Above a cupboard's lower doors and below its drawers runs a rail that ties the two sides together and carries the front divider between the drawers.

Datum: x from the middle, y back from the sides' front edges (rounded to 3 mm), z from the door opening's top. The sides' inner faces are at x = ±373. Each has a mortise 13.5 deep and 10.2 high, centred at z = 5, with full height from y = 14 to 47 and round ends.

The divider stands at z = 20, from y = 3 to 58, on two 10 mm dowels at x = 0, y = 18 and 43, which reach 13 down. Under z = 0 hang two door catches with 3 mm ears. Their 3 × 16 screws are at x = ±8 and ±38, y = 28.1.

The divider is also tied to a stiffer rail above, so this rail takes only about 40 N at its middle. Doors clear it by 2 mm. Yearly need: 200.

This rail is in sight and must stay clear of the doors, so stiffness matters more than strength. I use planed oak, 55 mm deep to match the divider and 20 mm thick. With 40 N at the middle it sags 40 × 746³ / (48 × 10,000 × 36,700) = 0.94 mm, less than half the door gap.

The ends are sawn and routed to tenons 10 mm thick, 13 mm long and 33 mm wide, flush with the underside. Small cutter reliefs at their corners let the shoulders close on the sides.

The dowel holes come from above, 13 mm deep, and the catch pilots from below, 14 mm deep. Together that is more than the thickness, so they must miss each other sideways: the nearest pair keeps almost 7 mm of wood between them.

The model, in FreeCAD:

```python
"""Front drawer rail. Here y = 0 is the rail's own front edge, 3 mm behind the front edges of the sides."""

import FreeCAD as App
import Part
from FreeCAD import Vector

WIDTH = 800
SIDE_T = 27
BOARD_T = 20
SET_BACK = 3  # floor, rails and top lie behind the front edges of the sides
DRAWER_RAIL_W = 55
HALF = WIDTH / 2 - SIDE_T
TENON_L, TENON_T, SHOULDER, RELIEF_R = 13, 10, 11, 3
DOWEL_D = 10
DOWEL_IN_FACE = 13
RAIL_DOWELS = (15, 40)  # from the outer edge of a rail
CATCH_SCREW = (3, 16)
CATCH_X = 23
CATCH_EAR = 3
CATCH_SLOT_XS = (-15, 15)
CATCH_SLOT_Y = 6.9
STRIKE_T = 1.2
DOOR_T = 20
CATCH_Y = DOOR_T + STRIKE_T  # the catches' poles, from the front of the case
BOTH = (-1, 1)


def tenoned_board(width, thickness=BOARD_T):
    """A board between the sides, with a bare-faced tenon at each end."""
    tenons = Part.makeBox(
        2 * (HALF + TENON_L), width - 2 * SHOULDER, TENON_T, Vector(-HALF - TENON_L, SHOULDER, 0)
    )
    reliefs = [
        # the cutter's run-out, which leaves the shoulder square
        Part.makeCylinder(RELIEF_R, TENON_T, Vector(s * (HALF + RELIEF_R), y, 0))
        for s in BOTH
        for y in (SHOULDER, width - SHOULDER)
    ]
    board = Part.makeBox(2 * HALF, width, thickness, Vector(-HALF, 0, 0))
    return board.fuse(tenons.cut(reliefs)).removeSplitter()


def catch_pilots(front=SET_BACK):
    """Pilot holes for the catches' screws, which first pass through the ears."""
    points = [Vector(s * CATCH_X + x, CATCH_Y + CATCH_SLOT_Y - front, 0) for s in BOTH for x in CATCH_SLOT_XS]
    radius = round(0.7 * CATCH_SCREW[0], 1) / 2
    depth = CATCH_SCREW[1] - CATCH_EAR + 1
    return [Part.makeCylinder(radius, depth, point) for point in points]


def drawer_rail():
    dowel_holes = [
        Part.makeCylinder(DOWEL_D / 2, DOWEL_IN_FACE, Vector(0, y, BOARD_T - DOWEL_IN_FACE))
        for y in RAIL_DOWELS
    ]
    return tenoned_board(DRAWER_RAIL_W).cut(dowel_holes)


result = drawer_rail().cut(catch_pilots())
Part.show(result)
```
